The plunger of a hand syringe needs something to push and pull. The thumb pushes with up to 40 N, now and then off centre. Two fingertips pull with about 5 N.

It goes on the end of a steel rod 2.9 mm in diameter. Take the rod's end shoulder as datum. Behind it stands an M2.5 stud 5 mm long, with a 1.8 mm relief over the first 1.4 mm, and the stud must not be bent by side loads. The joint is made once, for good.

With the plunger home, the barrel's finger flange is 9.3 mm ahead of the shoulder, and at least 5 mm must stay free in front of it. Behind the shoulder there is 15 mm of room. The tray allows 16 mm of width. It is handled daily with solvent on the fingers but never touches the sample. 3,000 a year.

A plain turned piece serves: brass C360 from bar, polished and chrome plated to stand handling.

The thumb gets a disc 13.8 mm across and 2.8 mm thick, with its edges rounded at 1.3 mm. Ahead of it a stem tapers from 5.9 to 3.8 mm, so the disc leaves a ledge of about 4 mm for fingertips to pull on.

Side load is what could break the joint, since the stud is only 1.8 mm at its relief. The rod itself therefore enters a seat 3 mm across and 3 mm deep, and the seat takes the bending. The push goes from shoulder to seat floor: 40 N on 1.7 mm² is 24 MPa, low for brass.

Below the seat the hole is tapped for 5.8 mm and drilled for 6.8 mm, so the stud can't bottom before the shoulder seats. That leaves 2.1 mm of metal under the drill point. Locking compound on seat and thread makes it permanent.

CAD program (CadQuery, mm):

```python
"""Thumb button. Z = 0 is the disc's thumb face and +Z points ahead; the rod's shoulder, the brief's datum, seats at ROD_Z = 9.5."""

from math import radians, tan
import cadquery as cq

BUTTON_D, DISC_T, DISC_R, BUTTON_H = 13.8, 2.8, 1.3, 12.5
STEM_BASE, STEM_TOP, STEM_EDGE = 5.9, 3.8, 0.15
SEAT_D, SEAT_L = 3, 3  # the whole rod enters the button, so that the stud isn't bent
STUD_D = 2.5
STUD_PITCH = 0.45
TAP_L, PILOT_L = 5.8, 6.8  # below the seat
ROD_Z = BUTTON_H - SEAT_L


def point_of(drill):
    """Length of a drill's 118 degree point."""
    return drill / 2 / tan(radians(59))


pilot = STUD_D - STUD_PITCH
disc = cq.Workplane("XY").circle(BUTTON_D / 2).extrude(DISC_T).edges("%CIRCLE").fillet(DISC_R)
stem = (
    cq.Workplane("XZ")
    .polyline([(0, DISC_T), (STEM_BASE / 2, DISC_T), (STEM_TOP / 2, BUTTON_H), (0, BUTTON_H)])
    .close()
    .revolve(360, (0, 0), (0, 1))
    .faces(">Z").edges().chamfer(STEM_EDGE)
)
bore = (
    cq.Workplane("XZ", origin=(0, 0, ROD_Z))
    .polyline([(0, SEAT_L), (0, -PILOT_L - point_of(pilot)), (pilot / 2, -PILOT_L), (pilot / 2, -TAP_L),
               (STUD_D / 2, -TAP_L), (STUD_D / 2, 0), (SEAT_D / 2, 0), (SEAT_D / 2, SEAT_L)])
    .close()
    .revolve(360, (0, 0), (0, 1))
)

result = disc.union(stem).cut(bore)
```
